At each end of the fuse in our 160 A switch, a conductor has to join the fuse clip to a fixed contact. Please design it; we need 160,000 a year.

Measure depth from the back plate and height from the pole's centre.

- The clip sits on a face at depth 65 mm, from about height 30 outward.
- The contact tip, 4 x 12 x 0.8 mm, sits on a face at height 51 mm that looks toward the centre. It covers depths 41 to 45 mm.
- At the lower end of the pole a 2 mm fuse support also butts against the conductor, at height 30.25 mm.
- The housing is 20.4 mm wide here, and its slot at the contact is 2.7 mm high.

It carries 160 A continuously and a 17 kA fault peak. Two bridges press on the tip with 28 N together. Aim for 3.5 A/mm² or less.

Clip and contact lie on faces at right angles, so one bend in a flat bar joins them. The bar is 20 x 2.5 mm, which fills the housing's width and slot: 160 / 50 = 3.2 A/mm².

Copper ETP conducts well, and the part needs no spring. A progressive die pierces, bends and cuts it off. The inside bend is 2 mm, 0.8 times the thickness. Silver plating follows once tip and clip are on.

The leg ends at height 30.25 mm, where the lower fuse support butts against it. The foot runs back to depth 41 mm, flush with the tip's edge, so the whole tip has copper behind it.

A 2.5 mm hole at height 37 mm locates the bar in the die and in the clip's welding jig. It cuts the section to 17.5 x 2.5 = 44 mm², or 3.7 A/mm², but only for 2.5 mm of length, and the clip lies over it there.

The model, in build123d:

```python
"""Tail. Carries the fuse clip, and ends in the second fixed contact."""

from build123d import *

FLOOR = 65
SHAFT_X = 36
BAR_W, BAR_T, BAR_R = 20, 2.5, 2
CONTACT_Y, CONTACT_SPAN = 51, 10  # feet of the fixed contacts and the gap between them
TAIL_END, PILOT_D, PILOT_Y = 30.25, 2.5, 37  # the hole locates the tail in the die and the welding jig
FACING = Plane((0, 0, 0), x_dir=(0, 0, -1), z_dir=(1, 0, 0))  # for the hole: X to the right, Y up, Z forward; the model itself has depth along X and height along Y


def bar(*path):
    """A copper bar, bent along its middle line."""
    with BuildPart() as strip:
        with BuildSketch():
            with BuildLine():
                FilletPolyline(*path, radius=BAR_R + BAR_T / 2)
            trace(line_width=BAR_T)
        extrude(amount=BAR_W / 2, both=True)
    return strip.part


x, y = FLOOR - BAR_T / 2, CONTACT_Y + BAR_T / 2
with BuildPart() as tail:
    add(bar((x, TAIL_END), (x, y), (SHAFT_X + CONTACT_SPAN / 2, y)))
    with Locations(FACING), Locations((0, PILOT_Y, FLOOR)):
        Hole(PILOT_D / 2)

result = tail.part
```
